This part joins the lever, magnet and two parallel guides of an analytical balance's weighing cell, 3,000 a year, at 10 to 30 °C. With heights from the base's four bosses and distances forward of the lever's pivot strips, the bosses lie at 21 and 63 mm, 31 mm either side of centre; the strips, 11 mm either side, bend at heights 31 to 34 mm; the magnet pot's 10 mm spigot sits at 31 mm, height 8 mm; the null sensor's block seats at 65.5 mm; and the guides' legs, 12 mm either side, clamp at heights -8 and 48 mm, bend from 73 mm and each pull with up to 25 N. The upper legs need separate height trim, the 6061-T6 lever's tail, 68.5 mm forward, may move 0.3 mm each way, and the 6061-T6 receiver, 11 mm behind the strips, must be caught after 0.15 mm.

All the main seats can lie in one side profile, so the frame starts as an extrusion, sawn 80 mm long. It is 6061-T6 like the lever and receiver, and the three expand together. The guide and stop seats carry 0.5 mm extra. The piece is stress-relieved before they are milled, because stress released later would put the guides out of parallel.

A 12 mm column carries the guides, an 8 mm beam the magnet pot and a second 12 mm column the pivot strips. For the height trim, slots cut the top of the guide column into two arms 7 mm thick, each bending at a 2 mm neck. The trim screw acts 30.5 mm from the neck and the guide's leg sits 7.5 mm from it, so the seat moves only a quarter as far as the screw's end. The screws can only draw the arms down, so from seats at exactly 48 mm no leg could be trimmed upward. The column's top, with both seats, is therefore milled 0.05 mm higher, at 48.05 mm. Drawing a screw's end down 0.2 mm brings its seat to 48 mm, and from there it can be trimmed both ways.

A ledge 0.3 mm under the lever's tail is one stop, and a screw tapped into it is the other. Two 4 mm holes in the pivot column take pins that catch the receiver.

The model, in CadQuery:

```python
"""Cell frame. Z is up and -Y is forward; the base's bosses meet the frame at z = 28, and the pivot strips are at y = 27."""

import cadquery as cq

CORNER_RANGE = 0.05  # the upper guide seats are milled this much high, since the corner screws only draw them down
GUIDE_Z = (20, 76 + CORNER_RANGE)
GUIDE_X = 12
CELL_HALF = 40
COLUMN_Y = (-58, -46)
BEAM_Z = (28, 36)
GUIDE_Y = COLUMN_Y[1] - 6
CELL_SCREWS = [(x, y) for x in (-31, 31) for y in (-36, 6)]
NECK_X = 4.5
NECK_T = 2
ARM_T = 7
ARM_GAP = 5
CORNER_SCREWS = [(x, GUIDE_Y) for x in (-35, 35)]
CORNER_Z = 71
CORNER_BORE = 6.5
STOP_PINS = [(x, 47) for x in (-13, 13)]
PIN_D = 4
PIVOT_Y = 27
PIVOT_X = 11
PIVOT_TOP = 59
PIVOT_SCREW_Z = 56
LEVER_Z = 62
STOP_Y = -41.5
STOP_GAP = 0.3
LEDGE_Y = -38.5
LEDGE_Z = 52.5
JIG_HOLES, JIG_D, JIG_DEPTH = [(x, PIVOT_Y - 6) for x in (-5.5, 5.5)], 3, 6
POT_Y = -4
POT_SPIGOT = (10, 2)
BLOCK_SCREWS = [(x, 57) for x in (-8.5, 8.5)]
SIDES = (-1, 1)
PITCH, TAP_ROOM = {3: 0.5, 4: 0.7}, 1.5  # ISO coarse threads; drilled depth beyond the thread


def bores(seat, points, d, depth):
    """Round holes from a workplane; a negative depth runs against its normal."""
    return seat.pushPoints(points).circle(d / 2).extrude(depth)


def tapped(seat, points, d, depth, way=1):
    """Tapped holes with the drilled room beyond their thread."""
    return bores(seat, points, d, way * depth).union(bores(seat, points, d - PITCH[d], way * (depth + TAP_ROOM)))


def reamed(seat, points, d, depth):
    """Blind reamed holes, with the drilled room under them."""
    return bores(seat, points, d, -depth).union(bores(seat, points, d - 0.2, -depth - 1))


def frame_section():
    """Side view of the cell's frame: guide column, ledge for stop and sensor, beam and pivot column. Corners are (y, z) or (y, z, radius)."""
    (y0, y1), (z0, z1), stop = COLUMN_Y, BEAM_Z, LEVER_Z - STOP_GAP
    return [(y0, GUIDE_Z[0]), (y1, GUIDE_Z[0]), (y1, z0, 2), (PIVOT_Y - 5, z0, 1), (PIVOT_Y - 5, z1, 2), (PIVOT_Y, z1 + 5, 2), (PIVOT_Y, PIVOT_TOP, 0.4),
            (PIVOT_Y - 12, PIVOT_TOP, 1), (PIVOT_Y - 12, z1, 1), (y1, z1, 3), (y1, LEDGE_Z, 2), (LEDGE_Y, LEDGE_Z, 0.5),
            (LEDGE_Y, stop), (y1, stop), (y1, GUIDE_Z[1]), (y0, GUIDE_Z[1])]


ARM_Z, CORNER_DEPTH, POT_SEAT = GUIDE_Z[1] - ARM_T, 23, POT_SPIGOT[1] + 1

# Workplanes that the holes start from
column_foot = cq.Workplane("XY", origin=(0, 0, GUIDE_Z[0]))
column_top = cq.Workplane("XY", origin=(0, 0, GUIDE_Z[1]))
beam_under = cq.Workplane("XY", origin=(0, 0, BEAM_Z[0]))
beam_top = cq.Workplane("XY", origin=(0, 0, BEAM_Z[1]))
stop_seat = cq.Workplane("XY", origin=(0, 0, LEVER_Z - STOP_GAP))
pivot_top = cq.Workplane("XY", origin=(0, 0, PIVOT_TOP))
pivot_rear = cq.Workplane("XZ", origin=(0, PIVOT_Y, 0))
column_front = cq.Workplane("XZ", origin=(0, COLUMN_Y[0], 0))

# Body
section = frame_section()
frame = (
    cq.Workplane("YZ", origin=(-CELL_HALF, 0, 0))
    .polyline([corner[:2] for corner in section])
    .close()
    .extrude(2 * CELL_HALF)
)
for y, z, r in (corner for corner in section if len(corner) == 3):
    frame = frame.edges(cq.selectors.NearestToPointSelector((0, y, z))).fillet(r)

# Tapped holes
guide_holes = [(s * GUIDE_X, GUIDE_Y) for s in SIDES]
frame = (
    frame.cut(tapped(stop_seat, [(0, STOP_Y)], 3, 8, -1))
    .cut(tapped(beam_under, CELL_SCREWS, 4, 8))
    .cut(tapped(pivot_rear, [(s * PIVOT_X, PIVOT_SCREW_Z) for s in SIDES], 3, 12))
    .cut(tapped(column_foot, guide_holes, 3, 8))
    .cut(tapped(column_top, guide_holes, 3, 8, -1))
    .cut(tapped(column_top, CORNER_SCREWS, 3, CORNER_DEPTH, -1))
)

# Corner screws: bore for the spring under each head, and clearance through the arms
frame = frame.cut(bores(column_top, CORNER_SCREWS, CORNER_BORE, CORNER_Z - GUIDE_Z[1]))
frame = frame.cut(bores(column_top, CORNER_SCREWS, 3.4, ARM_Z - GUIDE_Z[1]))

# Slots that free the arms, up to the thin necks
half_gap = ARM_GAP / 2
neck_z = GUIDE_Z[1] - NECK_T - half_gap
arm_slot = (
    cq.Workplane("XZ", origin=(0, COLUMN_Y[1], 0))
    .moveTo(CELL_HALF + ARM_GAP, ARM_Z - ARM_GAP)
    .lineTo(NECK_X, ARM_Z - ARM_GAP)
    .tangentArcPoint((NECK_X - half_gap, ARM_Z - half_gap), relative=False)
    .lineTo(NECK_X - half_gap, neck_z)
    .tangentArcPoint((NECK_X + half_gap, neck_z), relative=False)
    .lineTo(NECK_X + half_gap, ARM_Z)
    .lineTo(CELL_HALF + ARM_GAP, ARM_Z)
    .close()
    .extrude(COLUMN_Y[1] - COLUMN_Y[0])
)
frame = frame.cut(arm_slot).cut(arm_slot.mirror("YZ"))

# Seat of the pot, with a chamfered mouth
pot_mouth = cq.Solid.makeCone(
    (POT_SPIGOT[0] + 1) / 2, (POT_SPIGOT[0] - 1) / 2, 1, cq.Vector(0, POT_Y, BEAM_Z[1]), cq.Vector(0, 0, -1)
)
frame = (
    frame.cut(bores(beam_under, [(0, POT_Y)], 4.5, BEAM_Z[1] - BEAM_Z[0]))
    .cut(reamed(beam_top, [(0, POT_Y)], POT_SPIGOT[0], POT_SEAT))
    .cut(cq.Workplane(obj=pot_mouth))
)

# Jig holes, stop pins and block screws
frame = (
    frame.cut(reamed(pivot_top, JIG_HOLES, JIG_D, JIG_DEPTH))
    .cut(bores(pivot_rear, STOP_PINS, PIN_D, 12))
    .cut(bores(column_front, BLOCK_SCREWS, 3.4, COLUMN_Y[0] - LEDGE_Y))
)

result = frame
```
